Needed: the rear cover of a warehouse robot's body, 50 a year, which also carries the operator's controls.

Datum: centre line, outer rear plane, lower edge; x to the robot's left, z up.

- The body is 540 mm wide and 430 high here. Corner posts, 30 mm square, lie 2 mm inside its outer faces.
- Side panels end 60.5 mm ahead of the rear plane.
- M4 threads wait at the rear at (±253, 164), (±253, 304) and (±173, 15), and on each side, 39 mm ahead of the rear plane, at z 15, 108 and 358.
- Two 30 mm square tow arms pass through at x ±55, z 75.
- Five 22 mm controls: x ±150 and ±80 at z 324, and x 0 at z 264.
- A load deck ends 32.5 mm ahead of the rear plane, its top at z 430. A strap slot in the middle of its rear edge, 232 mm long and 13.5 deep, is open to the rear. The gap behind the deck must be closed, and lashing straps bear there.
- For service it comes off to the rear, after the bar and the hitch's tongue, which both join the tow arms.

One sheet can be cover, corner and control panel at once. I use 2 mm 5052-H32, laser-cut, folded on three sides and powder coated.

The two side folds wrap 60 mm forward to meet the side panels. They hide the posts and stiffen the sheet where hands push the controls. The top folds forward into a 32 mm rim, level with the deck and 0.5 mm short of it. It closes the gap and the deck's strap slot, and gives the straps an edge to bear on. A square-cut edge would chafe them, so both its corners are rounded to 1 mm, from end to end in one pass, before the panel is coated. Beside the slot, the seam to the deck is therefore 1.5 mm wide at the top and narrows to 0.5 mm within the sheet. The rim is 468 mm long, so it ends short of the corner posts, with notches that free the bends.

The tow arms pass through 33 mm square openings, 1.5 mm clear all round, so a pull on the arms doesn't reach the panel. The controls have 22.3 mm holes. Twelve 4.5 mm holes take the M4 screws, and the panel comes off to the rear.

The part in CadQuery (millimetres):

```python
"""Rear panel."""

import cadquery as cq

SIDES = (1, -1)
CLEAR = {3: 3.4, 4: 4.5, 5: 5.5, 6: 6.6, 8: 9, 10: 11}  # clearance holes, ISO 273 medium
HALF_W, HALF_L = 270, 480
BODY_Z = 156
DECK_Z = 586
WRAP_Y = 420
SKIN = 2
INNER_W = HALF_W - SKIN
LOW_ROW_Z = 171
RAIL_ZS = (264, 514)
FRONT_ROW_X, WRAP_ROW_Y = 173, 441
REAR_ROW_ZS = (320, 460)
STOP_HOLE = 22.3
REAR_CONTROLS = {"stop": (150, 480), "reset": (80, 480), "switch": (-150, 480), "charge": (-80, 480), "release": (0, 420)}  # x, and z from the floor, which is BODY_Z below the panel's lower edge
PROFILE = 30
POST_X = INNER_W - PROFILE / 2
BAY_X = INNER_W - PROFILE
RELIEF = 3
TOW_Z = 231
TOW_ARM_X = 55

CONTROLS = [(x, z - BODY_Z) for x, z in REAR_CONTROLS.values()]
BACK_HOLES = [(s * POST_X, z - BODY_Z) for z in REAR_ROW_ZS for s in SIDES] + [(s * FRONT_ROW_X, LOW_ROW_Z - BODY_Z) for s in SIDES]
SIDE_HOLES = [(WRAP_ROW_Y - HALF_L, z - BODY_Z) for z in (*RAIL_ZS, LOW_ROW_Z)]


def bent(length, depth, height, edges, t, r):
    """A bent sheet, its back at y = 0 and its foot at z = 0: r is the inner radius at the bends."""
    return (
        cq.Workplane("XY")
        .box(length, depth, height, centered=(True, False, False))
        .translate((0, -depth, 0))
        .edges(edges)
        .fillet(r + t)
    )


leg, height = HALF_L - WRAP_Y, DECK_Z - BODY_Z
rim = 2 * (BAY_X - RELIEF - 1)
root = 2.5 * SKIN

inside = bent(2 * INNER_W, leg - SKIN, height, "|Z and >Y", 0, SKIN).translate((0, -SKIN, 0))
part = bent(2 * HALF_W, leg, height, "|Z and >Y", SKIN, SKIN).cut(inside)

# the rim behind the deck
notch = cq.Workplane("XY").box(rim + 2 * RELIEF, 2 * SKIN, 2 * root).translate((0, 0, height))
under = bent(rim, PROFILE, root - SKIN, "|X and >Y and >Z", 0, SKIN).translate((0, -SKIN, 0))
flange = (
    bent(rim, PROFILE + SKIN, root, "|X and >Y and >Z", SKIN, SKIN)
    .cut(under)
    .edges("|X and <Y")
    .fillet(SKIN / 2 - 0.01)  # rounded to 1 mm for the straps; the 0.01 leaves a face between the two fillets
    .translate((0, 0, height - root))
)
part = part.cut(notch).union(flange)

# ways for the tow arms
tow_ways = (
    cq.Workplane("XZ")
    .pushPoints([(s * TOW_ARM_X, TOW_Z - BODY_Z) for s in SIDES])
    .rect(PROFILE + 3, PROFILE + 3)
    .extrude(SKIN)
    .edges("|Y")
    .fillet(2)
)
part = part.cut(tow_ways)

part = part.cut(cq.Workplane("XZ").pushPoints(CONTROLS).circle(STOP_HOLE / 2).extrude(SKIN))
part = part.cut(cq.Workplane("XZ").pushPoints(BACK_HOLES).circle(CLEAR[4] / 2).extrude(SKIN))
part = part.cut(cq.Workplane("YZ").pushPoints(SIDE_HOLES).circle(CLEAR[4] / 2).extrude(HALF_W + 1, both=True))

result = part
```
